Three small carriers run in a slotted crane rail and hold up the coils of a suction hose. Each needs a body that takes its axles and hangs the hose, 450 a year.

From the axles' centreline:
- The rail's lips lie 22 mm below (top) to 25.5 mm (underside), with a 15 mm slot between them. The roof is 26 mm above.
- Two axles with 16 mm seats are pressed in. Their wheels measure 47 mm over the flanges.
- A carabiner of 4 mm wire clips in below the rail, with at least 30 mm of air above it.
- The parked carriers push against each other; wheels must never touch. Three may take up 500 mm of rail.
- Load: about 20 N of hose, and 60 N when it is dragged.

The load is tiny, so the rail and the wheels set the shape. A flat plate on edge passes the slot and holds both axles. I cut it by laser from 8 mm S235, which leaves 3.5 mm to each edge of the slot and gives the axles a firm 8 mm press length. Their seats are reamed after cutting.

The axles are 90 mm apart. The wheels then end 68.5 mm from the middle, and the plate at 75, so its ends serve as the bumpers. Three plates take 450 mm.

The body reaches from 18 above the axles to 20.5 below, and so runs clear of roof and lips. Only a 26 mm wide tab goes down through the slot. Its 10 mm eye lies 66 below the axles, 40.5 under the rail, where a hand can clip the carabiner in. Corners are rounded to 4 mm.

The part in CadQuery (millimetres):

```python
"""Carrier plate."""

import cadquery as cq

AXLE_SEAT = 16
RUNNER_T, RUNNER_UP, RUNNER_DOWN = 8, 18, 20.5  # the plates stay 3.5 clear of the slot's edges and 8 of the roof
CARRIER_L, CARRIER_BASE, CARRIER_TAB, CARRIER_EYE = 150, 90, 26, 66
length = CARRIER_L
tab = CARRIER_TAB
eye = CARRIER_EYE
axles = (-CARRIER_BASE / 2, CARRIER_BASE / 2)
holes = ((CARRIER_EYE, 10),)

a, b, low = length / 2, tab / 2, -eye - 17
outline = [
    (-a, RUNNER_UP),
    (-a, -RUNNER_DOWN),
    (-b, -RUNNER_DOWN),
    (-b, low),
    (b, low),
    (b, -RUNNER_DOWN),
    (a, -RUNNER_DOWN),
    (a, RUNNER_UP),
]
part = (
    cq.Workplane("XY")
    .polyline(outline)
    .close()
    .extrude(RUNNER_T)
    .edges("|Z")
    .fillet(4)
    .faces(">Z")
    .workplane(origin=(0, 0, 0))
    .pushPoints([(x, 0) for x in axles])
    .hole(AXLE_SEAT)
)
for drop, d in holes:
    part = part.faces(">Z").workplane(origin=(0, 0, 0)).pushPoints([(0, -drop)]).hole(d)

result = part
```
